- A cross bar at each end of a 426 kg laden robot. It meets obstacles before the hull does.
- It is carried by two round posts, 20 mm in diameter, 110 mm to either side of the centreline. They stand square on the hull's flat end face and end 56.5 mm from it. The bar is welded to them.
- The hull is 353 mm wide. The tyres beside it leave at least 545 mm between them.
- Load: the robot pushing against a fixed object with all its grip, 3.3 kN level, at any point along the bar.
- Outdoors, in rain. Both ends get push-in plugs.
- 40 needed a year.

A push at the very end of the bar is the worst case. With a length of 440 mm the end stands 110 mm outside its post, so the moment there is 3.3 × 110 = 363 N m. The length covers the hull and stays at least 52 mm clear of each tyre.

Stock box section, 50 × 25 × 2 mm in S235, needs only sawing and drilling. It lies with its 50 mm side along the direction of travel, where it is stiffest. At the post's hole about 2070 mm³ of section modulus remains, so the stress is 175 MPa, under the steel's 235.

The two 20.5 mm holes go through the inner wall only. The posts reach across the tube and bear on its outer wall, so a blow straight at a post doesn't crush the section. The outer face stays whole.

The part in FreeCAD (millimetres):

```python
"""Bumper. z runs along the bar and x away from the hull; the origin is the middle of the tube, 33.5 mm from the hull's end face."""

import FreeCAD as App
import Part
from FreeCAD import Vector

BUMPER_L = 440
BUMPER_W = 50
BUMPER_H = 25
BUMPER_WALL = 2
BUMPER_POST_Y = 110
BUMPER_HOLE_D = 20.5
BUMPER_HOLES = [Vector(-BUMPER_W / 2, 0, s * BUMPER_POST_Y) for s in (-1, 1)]


def block(length, width, z0, z1):
    return Part.makeBox(length, width, z1 - z0, Vector(-length / 2, -width / 2, z0))


def cut_holes(shape, holes):
    # each drill starts 1 mm outside the wall and ends 1 mm inside the tube
    tools = [Part.makeCylinder(BUMPER_HOLE_D / 2, BUMPER_WALL + 2, p - Vector(1, 0, 0), Vector(1, 0, 0)) for p in holes]
    return shape.cut(tools)


bar = block(BUMPER_W, BUMPER_H, -BUMPER_L / 2, BUMPER_L / 2)
bar = bar.makeFillet(BUMPER_WALL, [e for e in bar.Edges if e.BoundBox.ZLength > BUMPER_L / 2])
bar = bar.cut(block(BUMPER_W - 2 * BUMPER_WALL, BUMPER_H - 2 * BUMPER_WALL, -BUMPER_L / 2, BUMPER_L / 2))
bar = cut_holes(bar, BUMPER_HOLES)

result = bar
Part.show(result)
```
